Cooling air leaves an alternator through four openings in a cast ring, 624 mm outside. Close behind them a blower turns at 1,800 rpm. This part guards one opening.

- The opening is 140 mm long along the axis and spans 66° of the ring. The four lie 90° apart.
- Two M6 threads lie at the opening's mid-length, 40° either side of its middle.
- Screw heads of a flange begin 2 mm behind the opening's rear edge. They stand in the way of anything wider that is put on from outside.
- The blower is 540 mm across.
- ISO 13857: slots up to 8 mm wide need 20 mm to moving parts. A housing above keeps the rain off.
- 20 m³/min must pass with little loss.
- 1,600 a year.

The guard should stop fingers and hardly stop air. Slits 7.6 mm wide stay under the 8 mm limit, and the blower runs 43 mm behind the outer face, where 20 mm are asked.

There are 70 slits, in two rows of 35 that span the opening. Each is 62 mm long. Together they open 0.033 m², so 0.33 m³/s leaves at 10 m/s. The bars between them are only 2.7 mm wide. A 6 mm rib across the middle halves their length; in one row they would be 130 mm long and about nine times as easy to bend.

I cut the slits by laser in flat 1.5 mm sheet and then roll it to the ring's radius. Powder coat protects it.

The sheet spans 86°, which leaves a gap to the next one. At the rear it laps the opening by just 1 mm, and so drops in past the screw heads.

The part in FreeCAD (millimetres):

```python
"""Outlet screen. The x axis is the ring's and points forward; the opening lies from x = -170 to -30, with its middle toward +z."""

import FreeCAD as App
import Part
from FreeCAD import Vector
from math import cos, radians, sin

X = Vector(1, 0, 0)
SIDES = (-1, 1)
BARREL_FRONT = -200
RING_R = 340
ADAPTOR_R = 312
ADAPTOR_IN = 298
SCREEN_T, SCREEN_XS, SCREEN_ARC, SLIT_XS, SLIT_ARC, SLIT_PITCH, SLITS = 1.5, (-171, -20), 86, ((-163, -101), (-95, -33)), 1.4, 1.9, 35  # slits of 7.6
SCREEN_SCREW_ANGLE = 40
HOLE = {3: 3.4, 4: 4.5, 5: 5.5, 6: 6.6, 10: 11, 12: 13.5, 16: 18, 20: 22}


def polar(x, radius, angle):
    """A point at radius from the x axis, turned from +y toward +z."""
    return Vector(x, radius * cos(radians(angle)), radius * sin(radians(angle)))


def sector(r0, r1, a0, a1, start, end):
    """A solid between two radii and two angles, from start to end along x."""
    inner, outer = ([polar(start, r, a) for a in (a0, (a0 + a1) / 2, a1)] for r in (r0, r1))
    wire = Part.Wire([
        Part.Arc(*outer).toShape(),
        Part.makeLine(outer[2], inner[2]),
        Part.Arc(*inner[::-1]).toShape(),
        Part.makeLine(inner[0], outer[0]),
    ])
    return Part.Face(wire).extrude(X * (end - start))


def drill(screws, d, depth):
    """Holes under the heads of screws."""
    return [Part.makeCylinder(d / 2, depth, point, way * -1) for point, way in screws]


SCREEN_SCREWS = [(polar(BARREL_FRONT / 2, ADAPTOR_R + SCREEN_T, 90 + s * SCREEN_SCREW_ANGLE), polar(0, 1, 90 + s * SCREEN_SCREW_ANGLE)) for s in SIDES]


def slit_angles():
    return [90 + SLIT_PITCH * (n - SLITS // 2) for n in range(SLITS)]


screen = sector(ADAPTOR_R, ADAPTOR_R + SCREEN_T, 90 - SCREEN_ARC / 2, 90 + SCREEN_ARC / 2, *SCREEN_XS)
for row in SLIT_XS:
    screen = screen.cut([sector(ADAPTOR_IN, RING_R, a - SLIT_ARC / 2, a + SLIT_ARC / 2, *row) for a in slit_angles()])
screen = screen.cut(drill(SCREEN_SCREWS, HOLE[6], 2 * SCREEN_T))

result = screen
Part.show(result)
```
